- Job: the left lengthwise member of a mower's welded steel frame. It carries two wheel arms and one side of the body.
- Datum: mid-length, centre height; x forward, z up.
- Four cross tubes, 20 mm wide and 40 mm high, butt against its inner face at x = ±137 and ±424.8, z = 0.
- Two arm pivots with 24.85 mm shanks, 29.4 mm long, sit square in it at x = ±137, z = 0.
- A 16 mm axle slides in from outside at x = -39, z = 0.
- The floor sheet lies level across this part and the cross tubes.
- A removable 1.2 mm side sheet lies flat on the outer face, with M5 screws at x = -407, -251, -97, 97 and 251, z = 6.
- Load: 118 N m of bending at mid-length, three times that on bumps.
- Wet grass and mud; 150 a year.

The rail needs depth against bending and a flat face on every side, which box tube gives straight from the saw. I take 30 x 40 x 2 mm in S235, which welds easily. The height matches the cross tubes, and the width supports the whole shank of each pivot. At three times the resting load, 354 N m over a section modulus of about 2,800 mm³ gives 126 MPa, against a yield of 235.

The length of 869.6 mm brings its ends flush with the outermost cross tubes. The 25 mm pivot holes and the 16.5 mm axle hole go through both walls in one pass in a jig, so pivots and axle lie square to the rail.

A 2 mm wall holds only two and a half turns of M5 thread. The side sheet's screws therefore get rivet nuts, in 7 mm holes through the outer wall only. These are countersunk to 9 mm, so that the heads lie flush and the sheet lies flat.

CAD program (build123d, mm):

```python
"""Left side rail."""

from build123d import *

SHEET = 1.2
PANEL_X = -436
SHELL_SCREWS_X, SHELL_SCREW_Z = (-407, -251, -97, 97, 251), 257
RAIL_W = 30
RAIL_H = 40
TUBE_WALL = 2
TUBE_CORNER = 3
RAIL_Z = 251
RAIL_X = -PANEL_X - SHEET
RIVET_NUT_D = 7
RIVET_NUT_HEAD = 9
PIVOT_X = 137
PIVOT_D = 25
LIFT_X = -39
AXLE_HOLE = 16.5


def facing(origin, z_dir, x_dir=None):
    """The place whose z points along z_dir."""
    return Plane(origin, x_dir or ((0, 1, 0) if abs(Vector(z_dir).normalized().X) > 0.9 else (1, 0, 0)), z_dir).location


def box_tube(plane, width, length):
    with BuildSketch(plane, mode=Mode.PRIVATE) as section:
        RectangleRounded(width, RAIL_H, TUBE_CORNER)
        RectangleRounded(width - 2 * TUBE_WALL, RAIL_H - 2 * TUBE_WALL, TUBE_CORNER - TUBE_WALL, mode=Mode.SUBTRACT)
    return extrude(section.sketch, length / 2, both=True, mode=Mode.PRIVATE)


with BuildPart() as rail:
    add(box_tube(Plane.YZ, RAIL_W, 2 * RAIL_X))
    with Locations(facing((0, RAIL_W / 2, 0), (0, 1, 0))):
        with GridLocations(2 * PIVOT_X, 0, 2, 1):
            Hole(PIVOT_D / 2, RAIL_W)
        with Locations((LIFT_X, 0)):
            Hole(AXLE_HOLE / 2, RAIL_W)
        with Locations([(x, RAIL_Z - SHELL_SCREW_Z) for x in SHELL_SCREWS_X]):
            CounterSinkHole(RIVET_NUT_D / 2, RIVET_NUT_HEAD / 2, TUBE_WALL + 1, 90)

result = rail.part
```
